Landing legs and the engine of an unmanned jet hang on short pins that enter from outside, through fixed walls 12 to 20 mm thick. Each wall has a 35.3 mm hole, and round it four M6 threads on a 72 mm circle. Inside, the pin carries a bush with a bore of about 35.1 mm, which starts at the wall and is 39 mm long. At the engine it enters a blind hole that ends 57 mm from the wall's outer face. The worst pin, in a 20 mm wall, carries 82 kN across its axis in a hard landing. Pins must come out with the leg in place. Sixteen are needed a year.

A flanged pin, bolted on from outside, lets the leg or engine be lifted between its walls first and hung afterwards.

The journal is 34.96 mm, which gives the bush a running fit. It is 56 mm long: 36 mm stand inside a 20 mm wall, and 1 mm is left before the engine's blind hole ends. The load then acts about 18 mm from the wall. 82 kN × 18 mm gives about 390 MPa in the journal, which 42CrMo4 bears as supplied, so I leave out hardening and grinding.

A 20 mm bore runs right through. It removes a third of the section but only a tenth of its bending strength.

The flange is 96 mm across and 8 mm thick, with four 6.6 mm holes. The wall's hole takes the side load, and the screws keep the pin in and hold it square to the wall. A 1.5 mm chamfer leads it into the bush.

CAD program (CadQuery, mm):

```python
"""Trunnion pin."""

import cadquery as cq

PIN_D = 35
PIN_LONG = 56
PIN_FLANGE = 96
PIN_PCD = 72
CLEAR = {3: 3.4, 4: 4.5, 5: 5.5, 6: 6.6, 8: 9, 10: 11, 12: 12.2, 20: 20.2}  # holes for screws


# A round piece about z, from its half section (radius, z)
pin = (
    cq.Workplane("XZ")
    .polyline([
        (10, -8 + 0.5),
        (10 + 0.5, -8),
        (PIN_FLANGE / 2 - 1, -8),
        (PIN_FLANGE / 2, -8 + 1),
        (PIN_FLANGE / 2, -0.5),
        (PIN_FLANGE / 2 - 0.5, 0),
        (PIN_D / 2 - 0.02, 0),
        (PIN_D / 2 - 0.02, PIN_LONG - 1.5),
        (PIN_D / 2 - 0.02 - 1.5, PIN_LONG),
        (10 + 0.5, PIN_LONG),
        (10, PIN_LONG - 0.5),
    ])
    .close()
    .revolve(360, (0, 0, 0), (0, 1, 0))
)

bolts = (
    cq.Workplane("XY")
    .workplane(offset=-10)
    .polarArray(PIN_PCD / 2, 45, 360, 4)
    .circle(CLEAR[6] / 2)
    .extrude(20)
)

result = pin.cut(bolts)
```
